- Closes a universal joint's needle bearing against mud and salt spray, and lets old grease out when the joint is greased at about 3 bar.
- Datum: the outer face of a sheet steel case on the bearing cup; sizes run from it toward the joint's centre.
- Case: 56 mm outside with 1.8 mm edge radius, 43 mm hole. The seal must stay on it.
- Journal: ground, 42 mm. It rocks 16 degrees each way against the case.
- Shield, fixed to the journal: a flat floor 7.2 mm away, a rim of 54.8 mm inside, and a boss in the middle, 45.8 mm across, that ends 3.5 mm from the case.
- Made 400,000 times a year.

Dirt should meet one barrier before it reaches the lip that guards the needles, so the seal has two lips. The inner one runs on the journal. Its free bore is 41.4 mm, 0.3 mm of squeeze a side, and it ends 2.9 mm from the case, clear of the shield's boss.

The outer lip is a thin skirt that reaches 7.5 mm down and so presses 0.3 mm onto the shield's floor. It is 52.4 mm across at the case, inside the shield's rim. Both lips are thin enough to lift when fresh grease pushes the old out.

I use nitrile rubber, which stands grease, and compression mould it onto the steel case. Nitrile doesn't hold to bare steel, so the case is first phosphated and coated with a bonding agent that cures with the rubber. The bond needs no separate fixing, and the case holds the soft ring round. The mould parts away from the lips' edges.

CAD program (FreeCAD, mm):

```python
"""Cup seal. Bonded under its case and drawn free; one lip runs on the journal, one on the shield."""

import FreeCAD as App
import Part
from FreeCAD import Vector

CUP_MOUTH = 46.4
JOURNAL_D = 42
SHOULDER = 38
SHIELD_T = 0.6
CASE_D = 56
CASE_T = 0.6
CASE_HOLE = JOURNAL_D + 1
CASE_AT = CUP_MOUTH - CASE_T
CUP_LIP = 2.2


def turned(*corners):
    """A body of revolution about Z, from its corners (radius, z)."""
    points = [Vector(r, 0, z) for r, z in corners]
    profile = Part.Face(Part.makePolygon(points + points[:1]))
    return profile.revolve(Vector(0, 0, 0), Vector(0, 0, 1), 360)


lip, rim, floor = JOURNAL_D / 2 - 0.3, CASE_D / 2 - 3 * CASE_T, SHOULDER + SHIELD_T - 0.3 - CASE_AT

result = turned(
    (CASE_HOLE / 2, 0),
    (rim, 0),
    (rim - 0.4, floor),
    (rim - 1.2, floor),
    (rim - 1.8, -1.3),
    (lip + 2.2, -1.3),
    (lip + 0.7, -CUP_LIP - 0.7),
    (lip, -CUP_LIP - 0.7),
    (lip, -CUP_LIP),
)
Part.show(result)
```
